A BT40 tool holder is held in its spindle by this part, which screws into the holder's small end and is pulled by hardened gripper fingers. From the holder's end face inward there is a 17 mm H7 counterbore 6 mm deep, then an M16 × 2 thread, clear to 26 mm; outward, the fingers need a 10 mm neck from 12 mm on, a 45 degree cone ending at 28 mm on a 15 mm head (both diameters +0/−0.1), and an end face at 35 mm, all inside 24 mm diameter. It takes 12 kN at each tool change, 30 kN without yielding, 50 Nm from a 19 mm open-ended spanner and 10,000 rpm in coolant mist, and must enter the gripper 1.5 mm off axis; 20,000 are needed a year.

The 10 mm neck governs: at 9.95 mm it sees 386 MPa under 30 kN, while the cone must resist hardened fingers. Case-hardening steel 20MnCr5 gives a hard skin over a tough core. The part is turned from bar, then ground on pilot, seat, neck and cone between two centre holes.

A 3 mm radius eases the neck into the flange. At the cone it is only 1 mm, to save bearing face. The 30 degree lead-in narrows to 10.3 mm, so it tolerates 2.3 mm of offset.

On the holder side, a 16.99 mm pilot centres the stud and the flange sets its height. A relief in their corner clears the grinding wheel and the holder's edge. A 13 mm undercut, two pitches long, lets the threading tool run out.

Two opposed flats, 18.85 mm apart, take the spanner and keep balance. They stop 2 mm above the seat, which stays a full ring.

CAD program (build123d, mm):

```python
"""Pull stud."""

from math import radians, sin, tan
from build123d import *

SHANK_L = 25
THREAD_D, PITCH, THREAD_ANGLE = 16, 2, 60
THREAD_PLAY = 0.12  # the pitch diameter lies in the middle of 6g, the major diameter well inside it
CREST_W, GROOVE_R = PITCH / 8, 0.29  # ISO profile, its root rounded against fatigue
THREAD_START = 1.5  # the groove starts on +x, this far ahead of the end face
END_D = 12.5
UNDERCUT_D, UNDERCUT_L, UNDERCUT_R, RUNOUT_ANGLE = 13, 4, 0.8, 30
PILOT_BORE, PILOT_PLAY, PILOT_L = 17, 0.01, 5
RELIEF_D, RELIEF_SINK = 16.1, 0.1  # its floor, and its depth in the seat after DIN 509 F
RELIEF_R = 0.8  # a narrower radial blade can't reach so far into the seat
FLANGE_D, FLANGE_L = 23, 6
SPANNER, SPANNER_PLAY, FLATS_L = 19, 0.15, 4
FLATS_R = 0.5  # root radius against quench cracks
CHAMFER = 0.5
GRIPPER_PLAY = 0.05  # neck and head lie in the middle of +0/-0.1
NECK_D, HEAD_D = 10 - GRIPPER_PLAY, 15 - GRIPPER_PLAY
ROOT_D, ROOT_L = 10.2, 5  # the unground part of the neck
ROOT_R = 3  # blend into the flange
HEAD_R, BAND_L = 1, 3
PULL_Z, PULL_ANGLE = 28, 45
TIP_Z, LEAD_ANGLE = 35, 30
CENTRE_MOUTH, CENTRE_ANGLE = 3.35, 60
CENTRE_D, CENTRE_DEPTH, DRILL_ANGLE = 1.6, 4, 118  # blind, to the drill's point


def cone_length(large, small, angle=45):
    """Length of a cone between two diameters, its side at this angle to the axis."""
    return (large - small) / 2 / tan(radians(angle))


MAJOR_D = THREAD_D - THREAD_PLAY
VEE_D = MAJOR_D - 2 * cone_length(PITCH, CREST_W, THREAD_ANGLE / 2)  # where the flanks would meet
MINOR_D = VEE_D + 2 * GROOVE_R * (1 / sin(radians(THREAD_ANGLE / 2)) - 1)
UNDERCUT_Z = -PILOT_L - UNDERCUT_L
THREAD_Z = UNDERCUT_Z - cone_length(MAJOR_D, UNDERCUT_D, RUNOUT_ANGLE)
PILOT_D = PILOT_BORE - PILOT_PLAY
RELIEF_Z = RELIEF_SINK - RELIEF_R
FLATS_AF = SPANNER - SPANNER_PLAY
FLATS_Z = FLANGE_L - FLATS_L
ROOT_Z = FLANGE_L + ROOT_L
NECK_Z = PULL_Z - cone_length(HEAD_D, NECK_D, PULL_ANGLE)
BAND_Z = PULL_Z + BAND_L
TIP_D = HEAD_D - 2 * (TIP_Z - BAND_Z) * tan(radians(LEAD_ANGLE))
THREAD = [(END_D, -SHANK_L, 0), (MAJOR_D, cone_length(MAJOR_D, END_D) - SHANK_L, 0), (MAJOR_D, THREAD_Z, 0)]
UNDERCUT = [(UNDERCUT_D, UNDERCUT_Z, UNDERCUT_R), (UNDERCUT_D, -PILOT_L, UNDERCUT_R)]
PILOT = [(PILOT_D - 2 * CHAMFER, -PILOT_L, 0), (PILOT_D, CHAMFER - PILOT_L, 0), (PILOT_D, 0, 0)]
FLANGE = [(FLANGE_D - 2 * CHAMFER, 0, 0), (FLANGE_D, CHAMFER, 0),
          (FLANGE_D, FLANGE_L - CHAMFER, 0), (FLANGE_D - 2 * CHAMFER, FLANGE_L, 0)]
NECK = [(ROOT_D, FLANGE_L, ROOT_R), (ROOT_D, ROOT_Z, 0),
        (NECK_D, ROOT_Z + cone_length(ROOT_D, NECK_D), 0), (NECK_D, NECK_Z, HEAD_R)]
HEAD = [(HEAD_D, PULL_Z, 0), (HEAD_D, BAND_Z, 0), (TIP_D, TIP_Z, 0)]


def thread_turn():
    """One right-hand turn of the thread's groove, from z = 0."""
    mouth = PITCH - CREST_W / 2
    rise = cone_length(mouth, 0, THREAD_ANGLE / 2)
    with BuildPart() as groove:
        with BuildLine() as path:
            Helix(PITCH, PITCH, MINOR_D / 2)
        with BuildSketch(Plane.XZ) as vee:
            with Locations((VEE_D / 2, 0)):
                Polygon((0, 0), (rise, -mouth / 2), (rise, mouth / 2), align=None)
            fillet(vee.vertices().sort_by(Axis.X)[0], GROOVE_R)
        sweep(path=path.line, is_frenet=True)
    return groove.part


corners = THREAD + UNDERCUT + PILOT + FLANGE + NECK + HEAD
groove = thread_turn()
with BuildPart() as stud:
    # Turned body, with its blends and the relief
    with BuildSketch(Plane.XZ) as section:
        Polygon((0, -SHANK_L), *[(d / 2, z) for d, z, _ in corners], (0, TIP_Z), align=None)
        for d, z, radius in corners:
            if radius:
                fillet(section.vertices().sort_by_distance((d / 2, z))[0], radius)
        with Locations((RELIEF_D / 2 + RELIEF_R, RELIEF_Z)):
            Circle(RELIEF_R, mode=Mode.SUBTRACT)
    revolve(axis=Axis.Z)

    # Coarse thread, which runs out in the undercut
    with Locations([(0, 0, z - THREAD_START) for z in range(-SHANK_L, UNDERCUT_Z + PITCH, PITCH)]):
        add(groove, mode=Mode.SUBTRACT)

    # Two spanner flats
    with BuildSketch(Plane.XZ):
        with Locations((FLATS_AF / 2, FLATS_Z)):
            RectangleRounded(FLANGE_L, FLANGE_L, FLATS_R, align=Align.MIN)
        mirror(about=Plane.YZ)
    extrude(amount=FLANGE_D / 2, both=True, mode=Mode.SUBTRACT)

    # A centre hole in each end
    hole = [(0, 0), (CENTRE_MOUTH / 2, 0), (CENTRE_D / 2, cone_length(CENTRE_MOUTH, CENTRE_D, CENTRE_ANGLE / 2)),
            (CENTRE_D / 2, CENTRE_DEPTH - cone_length(CENTRE_D, 0, DRILL_ANGLE / 2)), (0, CENTRE_DEPTH)]
    with BuildSketch(Plane.XZ):
        Polygon([(r, depth - SHANK_L) for r, depth in hole], align=None)
        Polygon([(r, TIP_Z - depth) for r, depth in reversed(hole)], align=None)
    revolve(axis=Axis.Z, mode=Mode.SUBTRACT)

result = stud.part
```
